This screw turns motor steps into piston travel in an electronic pipette. Zero is the pushrod's upper end with the drive at home; z runs up the common axis.

The motor's turning nut, acetal, M3 × 0.5, occupies z 22.9 to 37.9, and the motor's underside is at z 22.1. The screw itself must not turn: a bought cross pin at z 2.5, with 2.5 mm of M2 thread and a Ø2 shank, runs in a fixed slot beside it. The bore around the lower end is at least Ø7.3.

The screw travels from −2.3 to +15.7 mm. It only touches the Ø2.98 pushrod, which pushes back with up to 13 N and may be swivelled by the user without dragging the screw round. At home the screw's upper tip must break a light beam at z 59. It must hold its place with the motor off; take greased friction as 0.17.

Dry interior, 5 to 40 °C. Yearly need: 5,000.

Pushrod and light beam set the length at 59 mm. The load is small: 13 N on the 4.5 mm² core of an M3 × 0.5 thread is 2.9 MPa. The thread's slope is 0.5/(π × 2.68) = 0.06, well under the friction of 0.17, so the screw stays put without current.

I chose 304 stainless bar, 5 mm, turned on a sliding-head lathe, with a rolled thread. Cold heading is out: the foot's 93 mm³ would take 6.2 diameters of 2.675 mm wire, and two blows gather about 4.5. The shank is left at 2.675 mm, the pitch diameter, and rolling raises the crests to 3 mm. The first millimetre above the foot stays plain, so the rolls need not run into the shoulder.

The foot is Ø5 × 5 mm. Its radius equals the pin's 2.5 mm of thread, and at least 1 mm of steel remains above and below the cross hole. At the top of the travel the foot still clears the motor by 1.4 mm. Underneath, it narrows to a Ø1.6 land. Contact so near the axis passes little torque when the pushrod is swivelled.

The part in build123d (millimetres):

```python
"""Lead screw."""

from build123d import *

SCREW, LEAD, SCREW_LENGTH, SCREW_FOOT, CROSS_PIN = 3, 0.5, 59, 5, 2
SCREW_BLANK, THREAD_START = SCREW - 0.65 * LEAD, SCREW_FOOT + 1
FOOT_OUTLINE = [(0, 0), (0.8, 0), (SCREW_FOOT / 2, 0.5), (SCREW_FOOT / 2, SCREW_FOOT)]


def turned(*points):
    """A round body about Z from its (radius, height) outline."""
    with BuildPart() as body:
        with BuildSketch(Plane.XZ):
            Polygon(*points, align=None)
        revolve()
    return body.part


r = SCREW_FOOT / 2
with BuildPart() as screw:  # thread M3 x 0.5, with PFPE grease; the foot is tapped M2, and the pushrod swivels under its small land
    add(turned(*FOOT_OUTLINE, (SCREW_BLANK / 2, SCREW_FOOT), (SCREW_BLANK / 2, THREAD_START),
               (SCREW / 2, THREAD_START), (SCREW / 2, SCREW_LENGTH), (0, SCREW_LENGTH)))
    with Locations((0, 0, r)):
        Cylinder(CROSS_PIN / 2, SCREW_FOOT + 1, rotation=(90, 0, 0), mode=Mode.SUBTRACT)

result = screw.part
```
